Users lift this cover off every time they change the payload of our underwater vehicle, and they carry the whole vehicle by the handle bolted to it. It is the top half of a flooded body, 124 mm across, split at the axis.

From the tail's face, x = 0, it reaches to the nose at 464. Both ends close over necks 101.4 mm across and 20 long, each with a bead of 2.9 mm radius 15.5 mm in. The lower half has M3 inserts, 6 mm deep, at x = 26, 129, 232, 335 and 438, 57.7 mm each side. Inside lies a housing from 149.5 to 429.5, 101.3 mm across but 107 over 23 mm at each end, and a 113.4 mm foam block from 49 to 121, its top cut flat 54.5 mm above the axis to let air by.

The handle's M5 bolts come through at x = 35 and 135, with 10 mm washers and nuts inside. It lifts with 170 N. Trapped air must escape, also from the nose, which vents 54 mm above the axis. Make 50 a year.

Lifting off easily, even when tilted, shapes the ends. The cover is 0.5 mm short at each seam, and its bead grooves are 0.8 mm longer than the beads need. Slots at the seam take a blade to start it.

It is milled from ABS and painted: no mould, and almost weightless under water. Ribs of 50.8 mm inner radius stand at the necks and screws, and the wall between them is 5.2 mm.

The screws seat 10 mm above the split, in pockets open to the side, so M3 x 16 screws fill the inserts. The handle's direct pull goes mostly to the four nearest, about 43 N each. Inside, 16 mm pockets give each M5 washer a flat seat, where 85 N presses with 1.6 MPa.

A groove of 6 mm radius runs along the crown through every rib to the nose's vent. Its rounded end is centred at x = 10, under a slot 16 mm across and 2.5 wide, where the air leaves.

The part in CadQuery (millimetres):

```python
"""Upper shell."""

import math
import cadquery as cq

HULL_R = 62
SHELL_X = 459
NOSE_X = 923
ENTRY_L = 16
LAND_R = 50.8
BEAD_AT = 15.5
BEAD_R = 3
VENT_AT, VENT_D = 10, 2.5
SHELL_L, COVE_R = NOSE_X - SHELL_X, 6
LID_GAP, LID_SLACK = 0.5, 0.8  # the upper shell is short at each end, and its bead grooves are wider inboard, so it lifts off askew
LANDS = [(0, 48), (122, 148), (225, 239), (328, 342), (431, SHELL_L)]  # ribs that carry the screws and the housing
BAYS = [(a[1], b[0]) for a, b in zip(LANDS, LANDS[1:])]
SHELL_SCREWS = [(SHELL_L / 2 + 103 * k, side * 57.7) for k in range(-2, 3) for side in (-1, 1)]
SCREW_SEAT = 10
SCREW_POCKET = 6
NICK_AT, NICK = 7.5, (2.5, 8, 60.5)  # pry slot across the seam at each end: width, height in each shell, floor
AIR_WAY = (50.5, 6)
HANDLE_X = 85
HANDLE_SPAN = 100
NUT_SEAT = 56.8
NUT_POCKET = 16
HANDLE_FEET = [HANDLE_X - HANDLE_SPAN / 2, HANDLE_X + HANDLE_SPAN / 2]


def shell_section(gap=0):
    """Half section of the shell: ribs with coves between them."""
    mid = COVE_R * math.sqrt(0.5)
    section = cq.Workplane("XY").moveTo(gap, LAND_R)
    for a, b in BAYS:
        section = (
            section.lineTo(a, LAND_R)
            .threePointArc((a + COVE_R - mid, LAND_R + mid), (a + COVE_R, LAND_R + COVE_R))
            .lineTo(b - COVE_R, LAND_R + COVE_R)
            .threePointArc((b - COVE_R + mid, LAND_R + mid), (b, LAND_R))
        )
    return section.lineTo(SHELL_L - gap, LAND_R).lineTo(SHELL_L - gap, HULL_R).lineTo(gap, HULL_R).close()


def bead_grooves(slack):
    """A groove for each bead."""
    return (
        cq.Workplane("XY")
        .pushPoints([(BEAD_AT + slack / 2, LAND_R), (SHELL_L - BEAD_AT - slack / 2, LAND_R)])
        .slot2D(slack + 2 * BEAD_R, 2 * BEAD_R)
        .revolve(180, (0, 0, 0), (1, 0, 0))
    )


def seam_nicks():
    return (
        cq.Workplane("XY")
        .pushPoints([(x, side * (NICK[2] + 4)) for x in (NICK_AT, SHELL_L - NICK_AT) for side in (-1, 1)])
        .slot2D(8, NICK[0], 90)
        .extrude(NICK[1], both=True)
    )


shell = shell_section(LID_GAP).revolve(180, (0, 0, 0), (1, 0, 0))
shell = shell.cut(bead_grooves(LID_SLACK)).cut(seam_nicks())

screw_holes = cq.Workplane("XY").pushPoints(SHELL_SCREWS).circle(1.7).extrude(SCREW_SEAT)
screw_pockets = (
    cq.Workplane("XY")
    .workplane(offset=SCREW_SEAT)
    .pushPoints([(x, y + math.copysign(3, y)) for x, y in SHELL_SCREWS])
    .slot2D(6 + SCREW_POCKET, SCREW_POCKET, 90)
    .extrude(HULL_R)
)
shell = shell.cut(screw_holes).cut(screw_pockets)

nut_seats = cq.Workplane("XY").workplane(offset=NUT_SEAT).pushPoints([(x, 0) for x in HANDLE_FEET])
shell = shell.cut(nut_seats.circle(2.75).extrude(15))
shell = shell.cut(nut_seats.circle(NUT_POCKET / 2).extrude(-8))

air_way = cq.Workplane("YZ", origin=(VENT_AT, 0, AIR_WAY[0]))
shell = shell.cut(air_way.circle(AIR_WAY[1]).extrude(SHELL_L))
shell = shell.cut(air_way.sphere(AIR_WAY[1]))

vent = (
    cq.Workplane("XY")
    .workplane(offset=LAND_R - 2)
    .center(VENT_AT, 0)
    .slot2D(ENTRY_L, VENT_D, 90)
    .extrude(15)
)
shell = shell.cut(vent)

result = shell
```
